This piece holds a patient's forearm down on the padded rest of a wrist trainer, and the patient closes it with the other hand. Measured from the centre line of the rest's top face, the forearm is about 70 mm across with its middle 50 mm up. On each side, at 45 mm, the rest has a slot 6 mm wide and 90 mm long. Outside each slot runs a strip 8 mm wide and 9 mm deep. Two patches of hook tape, 0.6 mm thick, are available for closing. A tug may put 60 N on either strip. It touches skin and sweat, and 5,000 are needed a year.

One straight length of loop cloth does the job, hot-cut from the roll so that its ends don't fray. It is 82 mm wide, which spreads the hold along the forearm and leaves 4 mm at each end of the slots.

The cloth crosses the arm once, goes down through both slots, turns outward round the strips and comes back up over itself. Each strip is then held by two layers, so a 60 N tug puts 30 N in each. On 82 x 1.5 mm that is 0.24 MPa. Between the two hook patches the first layer lies alone and takes the whole 60 N, or 0.49 MPa, still far below what tears such cloth. Because the first layer shows its loops outward, a hook patch sewn to either end can close anywhere on it. One end stops low on the flank and the other runs on over the top of the arm, where the free hand reaches it. There is no buckle to press on the arm.

CAD program (build123d, mm):

```python
"""Cuff."""

from math import asin, atan2, cos, degrees, hypot, radians, sin
from build123d import *

CLOTH_T = 1.5
LAYER_GAP = 0.05
CUFF_W = 82
ARM_CENTRE = (0, 50)
ARM_R = 36
CUFF_SLOT_Y, CUFF_SLOT_W = 45, 6
PATCH_ARC = (42, 108)
SIDE_PATCH_L = 34
PATCH_LAP = 14
PLATE_W = 112
PLATE_T = 3
STRIP_H = 9


def polar(centre, r, angle):
    return (centre[0] + r * cos(radians(angle)), centre[1] + r * sin(radians(angle)))


def runs(path):
    """The straight runs of a path: from, to, direction."""
    start, wheels, end = path
    stops, found = [(*start, 0), *wheels, (*end, 0)], []
    for (u0, v0, r0), (u1, v1, r1) in zip(stops, stops[1:]):
        heading = atan2(v1 - v0, u1 - u0) - asin((r1 - r0) / hypot(u1 - u0, v1 - v0))
        way, left = Vector(cos(heading), sin(heading)), Vector(-sin(heading), cos(heading))
        found.append((Vector(u0, v0) - left * r0, Vector(u1, v1) - left * r1, way))
    return found


def hoop(centre, r, first, last, lead=(2, 2)):
    """A path over one arc, with a short straight at each end."""
    return polar(polar(centre, r, first), lead[0], first - 90), [(*centre, r)], polar(polar(centre, r, last), lead[1], last + 90)


def band(path, thick, plane=Plane.YZ):
    """The section of a strap along a path."""
    straight = runs(path)
    with BuildSketch(plane) as sketch:
        with BuildLine():
            ends = []
            for side in (thick / 2, -thick / 2):
                edge = [(a + Vector(-way.Y, way.X) * side, b + Vector(-way.Y, way.X) * side, way) for a, b, way in straight]
                for a, b, _ in edge:
                    Line(a, b)
                for (_, b, way), (a, _, _) in zip(edge, edge[1:]):
                    TangentArc(b, a, tangent=way)
                ends.append((edge[0][0], edge[-1][1]))
            for a, b in zip(*ends):
                Line(a, b)
        make_face()
    return sketch.sketch


LAYER = CLOTH_T + LAYER_GAP
EDGE_WRAP = PLATE_T / 2 + CLOTH_T / 2 + 0.1
STRIP_WRAP = [(PLATE_W / 2, -PLATE_T / 2, -EDGE_WRAP), *[(y, PLATE_T / 2 - STRIP_H, -EDGE_WRAP) for y in (PLATE_W / 2, CUFF_SLOT_Y + CUFF_SLOT_W / 2)]]
PATCH_FLANK = runs(((PLATE_W / 2 + EDGE_WRAP, -PLATE_T / 2), [(*ARM_CENTRE, ARM_R)], (-ARM_R, ARM_CENTRE[1] + ARM_R)))[0]
CUFF_END = PATCH_FLANK[1] - PATCH_FLANK[2] * (SIDE_PATCH_L - PATCH_LAP)
CUFF_LAP_ANGLE = PATCH_ARC[1] - degrees(PATCH_LAP / ARM_R)
CUFF_PATH = ((CUFF_END.X, CUFF_END.Y),
             [*STRIP_WRAP, (*ARM_CENTRE, ARM_R), *[(-u, v, r) for u, v, r in STRIP_WRAP[::-1]], (*ARM_CENTRE, -ARM_R - LAYER)],
             hoop(ARM_CENTRE, ARM_R + LAYER, CUFF_LAP_ANGLE + 3, 180)[0])

with BuildPart() as cuff:
    extrude(band(CUFF_PATH, CLOTH_T), amount=CUFF_W / 2, both=True)

result = cuff.part
```
